Needed: the rear one of two sliding blades in a pocket cigar cutter, 50,000 a year, for cigars up to 25.4 mm. Measure from the housing's centre with the cutter locked, y positive downward, toward this blade's grip.

- It slides in a guide 36.4 mm wide and 0.82 mm deep, closed at y −23.8 with 3.25 mm corners.
- It opens by 11 mm, plus up to 1.3 mm as its buffers give, and can go 0.5 mm past the locked position when squeezed. Open, its edge lies beyond the window's end at y 8.8.
- The front blade's edge peaks at y 4.7 when locked; overlap it by at least 2 mm.
- A latch passes through it at all times on two stems, x 10.95 to 12.85 on each side. Its feet, x 8.4 to 15.2 and y 14.74 to 16.26, hold the blade when locked and must pass through it from front to back.
- Two 4 mm grip spigots at (±14.5, 34.6) push it shut with 60 N.
- Spring lugs with 2 mm rivets sit at (±15.9, −6.8).

The latch never leaves this blade, so the main feature is a pair of T-slots. The cross of each T spans x 7.8 to 15.8 and is 2.4 mm high: the foot passes through, with 0.88 mm to spare for the overtravel. The stem of the T is 2.5 mm wide and runs to y 1.94. After the 11 mm stroke 1.8 mm of slot remains in the middle and 1.4 mm at the latch stems' corners, where the slot's end is rounded. Both are more than the 1.3 mm that the buffers give.

The edge is an arc of 13.5 mm radius that peaks at y −1.7. Closed, it overlaps the front edge by 6.4 mm. Open, it lies at y 9.3, half a millimetre behind the window's end.

Stainless 420 is stamped, hardened, ground to 0.8 mm and bevelled last, at 17.5 degrees on the side away from the other blade. The rivet holes are countersunk on the sliding face, so that no head touches the other blade. The 4.3 mm eyes are set 0.15 mm toward the tail, which puts the spigots in contact when the user squeezes.

CAD program (FreeCAD, mm):

```python
"""Lower blade."""

from math import radians, tan
import FreeCAD as App
import Part
from FreeCAD import Vector

UP, DOWN = 1, -1  # the way a blade leaves the housing
bed_end = 23.8
lane_x = 15.9
edge_r, bevel_angle = 13.5, 17.5
edge_y = {UP: -4.7, DOWN: -1.7}  # along each blade
stroke = {UP: 22.5, DOWN: 11}
bevel_arc = 160  # wider than the window
blade_t = 0.8
blade_w = 36.2
leg_end = -22.9
leg_r = 3
tail_horn, tail_dip, tail_r, eye_d = 39.25, 34.7, 30, 4.3
notch_w, notch_r, notch_play, slot_play, slot_spare = 2.4, 0.45, 0.6, 0.3, 1.8  # for the pawl
screw_x = 14.5
screw_y = 34.6
spigot_d = 4
eye_y = screw_y + (eye_d - spigot_d) / 2  # the spigots bear on the eyes in the cutting direction
button_y = -15.5
pawl_t = 1.52
pawl_limb = 1.9
stem_x = 11.9
foot_in = 8.4
foot_out = 15.2
opening_spring = dict(wire=0.33, outer=3.4, active_coils=33, free_length=45.5, fitted_length=15)
lug_l = 4
rivet_d = 2
rivet_sink_d = 2.9
lug_y = opening_spring["fitted_length"] + lug_l / 2 - bed_end


def pair(x, y=0):
    return [(-x, y), (x, y)]


def mirrored(corners):
    return [(-x, y, r) for x, y, r in reversed(corners)]


def rounded(corners):
    """A plate through corners given as (x, y, radius)."""
    points = [Vector(x, y, 0) for x, y, r in corners]
    plate = Part.Face(Part.makePolygon(points + points[:1])).extrude(Vector(0, 0, blade_t))
    for x, y, r in corners:
        middle = Vector(x, y, blade_t / 2)
        edge = min(plate.Edges, key=lambda e: e.CenterOfMass.distanceToPoint(middle))
        plate = plate.makeFillet(r, [edge])
    return plate


def blade_corners():
    x = blade_w / 2
    side = [(x, leg_end, leg_r), (x, tail_horn, x - screw_x)]
    return [*side, (0, tail_dip, tail_r), *mirrored(side)]


def latch_cuts(way):
    """Upper blade: a notch inside each leg, where the bevel runs out. Lower blade: two T-slots, whose stems pass the pawl's."""
    flank, x0, x1, r = way * button_y - pawl_t / 2, foot_in - notch_play, foot_out + notch_play, notch_r
    if way == UP:
        cut = [(x1, flank, r), (x1, flank + notch_w, r), (stem_x, flank + notch_w, r), (stem_x, flank, r)]
    else:
        half, end = pawl_limb / 2 + slot_play, flank - stroke[way] - slot_spare
        cut = [(x1, flank, r), (x1, flank + notch_w, r), (x0, flank + notch_w, r), (x0, flank, r),
               (stem_x - half, flank, r), (stem_x - half, end, 1.2), (stem_x + half, end, 1.2), (stem_x + half, flank, r)]
    return [cut, mirrored(cut)]


way = DOWN

centre_y = edge_y[way] - edge_r

blade = rounded(blade_corners())
for cut in latch_cuts(way):
    blade = blade.cut(rounded(cut))

# window between the legs, with a round end
right, left = Vector(edge_r, centre_y, 0), Vector(-edge_r, centre_y, 0)
down = Vector(0, -2 * edge_r, 0)
arc = Part.Arc(right, Vector(0, centre_y + edge_r, 0), left).toShape()
sides = Part.makePolygon([left, left + down, right + down, right])
window = Part.Face(Part.Wire([arc, *sides.Edges])).extrude(Vector(0, 0, blade_t))
blade = blade.cut(window)

for x, y in pair(screw_x, eye_y):
    blade = blade.cut(Part.makeCylinder(eye_d / 2, blade_t, Vector(x, y, 0)))

# rivet holes, countersunk at 90 degrees from the underside
for x, y in pair(lane_x, lug_y):
    blade = blade.cut(Part.makeCylinder(rivet_d / 2, blade_t, Vector(x, y, 0)))
    blade = blade.cut(Part.makeCone(rivet_sink_d / 2, 0, rivet_sink_d / 2, Vector(x, y, 0)))

# cutting edge: one cone about the edge's centre
centre, axis = Vector(0, centre_y, 0), Vector(0, 0, 1)
bevel = Part.makeCone(edge_r, edge_r + 4, 4 * tan(radians(bevel_angle)), centre, axis, bevel_arc)
bevel.rotate(centre, axis, 90 - bevel_arc / 2)

result = blade.cut(bevel)
Part.show(result)
```
